Fitters wire this controller from behind, so the back of the case needs a label that tells them what each of the sixteen terminals does.

Datum is the centre of the back, with x and y as seen from the front. The openings for the two rows of terminals begin at y = ±17.8 mm. A moulding dimple reaches in to x = -16 mm, and the well of a service socket begins at x = 16.7 mm. The label must not cover any of them. The surface is flat moulded plastic. Air in the cabinet reaches 55 °C, and oily fingers will touch the print. Yearly need: 20,000.

The openings leave a field of 32.7 x 35.6 mm. I take a 30 mm square, centred. It keeps 1 mm from the dimple, 1.7 mm from the well and 2.8 mm from the terminal openings.

Sixteen terminals set out as two columns of eight lines get 3.7 mm of height each, enough for a number and a short name.

The stock is white self-adhesive polyester, 0.1 mm thick, which stands oil and 55 °C better than paper. Corners are rounded to 1.5 mm so that they do not lift. It is printed and die cut.

CAD program (FreeCAD, mm):

```python
"""Wiring label."""

import FreeCAD as App
import Part
from FreeCAD import Vector

LABEL_T = 0.1
WIRING_LABEL = (30, 30, 1.5)
width, height, radius = WIRING_LABEL

film = Part.makeBox(width, height, LABEL_T, Vector(-width / 2, -height / 2, 0))
corners = [
    e for e in film.Edges
    if abs(e.Vertexes[0].Z - e.Vertexes[1].Z) > LABEL_T / 2
]
film = film.makeFillet(radius, corners)

result = film
Part.show(result)
```
